Please design the cap that a finger presses to start and stop a small floor robot. Datum: the switch's axis, x forward, z = 0 on the flat underside of the shell round the opening.

The opening is 20.6 (x) by 27.6 mm with 5.3 mm corners, and narrows upward by 1° a side. At its lower edge it is chamfered out to 21.4 x 28.4; the flat rim reaches 23.2 x 30.2. The deck is 4.5 mm up at the axis and falls 2° toward the front. The switch's plunger, 4 mm square, has a shoulder at z −8.3, then a tip 2 (x) by 3 mm, 2.9 long. It moves 2 mm down. Below z = 0 you have 25 x 33 mm.

The shell is lowered over the cap, which must not fall out when the robot is turned over. A leaning hand puts 50 N on it. 200,000 a year.

The cap has to fill a hole neatly, stay in it and pass 50 N to a small plunger. I mould it in ABS.

The face is 20 x 27 mm with 5 mm corners, which leaves 0.3 mm all round. The sides have the opening's 1° draft, so the gap stays even. The top is tilted with the deck and stands 0.3 mm proud, so a finger finds it.

A flange, 22.6 x 29.6 and 1.2 thick, lies under the shell. It overlaps the chamfered edge by 0.6 mm a side and keeps the cap in.

The cap is hollow, with a 1.6 mm face, and a round stem of about 5.6 mm goes down to the plunger's shoulder. Its socket is 0.02 mm under the tip's size, a light push fit. At 50 N the shoulder bears on about 10 mm², or 5 MPa.

CAD program (CadQuery, mm):

```python
"""Key. About the switch's axis, z = 0 on the flange's top; its face follows the crown."""

from math import radians, sqrt, tan
import cadquery as cq

WALL = 1.6
THIN_WALL = 1.4
DRAFT = 1.0
RIB_DRAFT = 0.6
DECK_R = 108.5
DECK_Z = 60.0
CROWN = 3.8
DOME_R = (DECK_R**2 + CROWN**2) / (2 * CROWN)
DOME_Z = DECK_Z + CROWN - DOME_R
STRIP_RISE = 1.2
KEY_X, KEY_L, KEY_W, KEY_CORNER, KEY_PROUD = 55.0, 20.0, 27.0, 5.0, 0.3
KEY_FLANGE_Z = 59.5
KEY_FLANGE_T = 1.2
BOARD_Z = 40.0
BOARD_T = 1.6
PLUNGER_SHOULDER = 9.6
PLUNGER_TIP = (2.0, 3.0)


def lean(height, draft=DRAFT):
    """How far a drafted wall moves in over that height."""
    return height * tan(radians(draft))


def oblong(length, width, corner):
    """A rectangle with rounded corners, its length along x."""
    return cq.Sketch().rect(length, width).vertices().fillet(corner)


def dome_z(r, rise=0.0):
    return DOME_Z + sqrt((DOME_R + rise) ** 2 - r**2)


height, foot = dome_z(KEY_X, STRIP_RISE) + KEY_PROUD - KEY_FLANGE_Z, BOARD_Z + BOARD_T + PLUNGER_SHOULDER - KEY_FLANGE_Z
face = cq.Plane(origin=(0, 0, height), xDir=(DOME_R, 0, -KEY_X), normal=(KEY_X, 0, DOME_R))

room = (
    cq.Workplane("XY", origin=(0, 0, -KEY_FLANGE_T))
    .placeSketch(oblong(KEY_L - 2 * THIN_WALL, KEY_W - 2 * THIN_WALL, KEY_CORNER - THIN_WALL))
    .extrude(height + 1 + KEY_FLANGE_T, taper=DRAFT)
    .cut(cq.Workplane(face).workplane(offset=-WALL).rect(3 * KEY_L, 3 * KEY_W).extrude(20))
)

flange = (
    cq.Workplane("XY", origin=(0, 0, -KEY_FLANGE_T))
    .placeSketch(oblong(KEY_L + 2.6, KEY_W + 2.6, KEY_CORNER + 1.3))
    .extrude(KEY_FLANGE_T)
)

stem_h = height - 1 - foot
stem = cq.Solid.makeCone(
    5.8 / 2, 5.8 / 2 - lean(stem_h, RIB_DRAFT), stem_h, cq.Vector(0, 0, height - 1), cq.Vector(0, 0, -1)
)

tip = [size - 0.02 for size in PLUNGER_TIP]
socket = cq.Workplane("XY", origin=(0, 0, foot)).rect(*tip).extrude(3)
socket_end = (
    cq.Workplane("XY", origin=(0, 0, foot + 3))
    .rect(*tip)
    .extrude(height - WALL - foot - 3, taper=RIB_DRAFT)
)

key = (
    cq.Workplane("XY")
    .placeSketch(oblong(KEY_L, KEY_W, KEY_CORNER))
    .extrude(height + 1, taper=DRAFT)
    .cut(cq.Workplane(face).rect(3 * KEY_L, 3 * KEY_W).extrude(20))
    .faces(">Z")
    .edges()
    .fillet(0.5)
    .union(flange)
    .cut(room)
    .union(cq.Workplane(obj=stem))
    .cut(socket)
    .cut(socket_end)
)

result = key
```
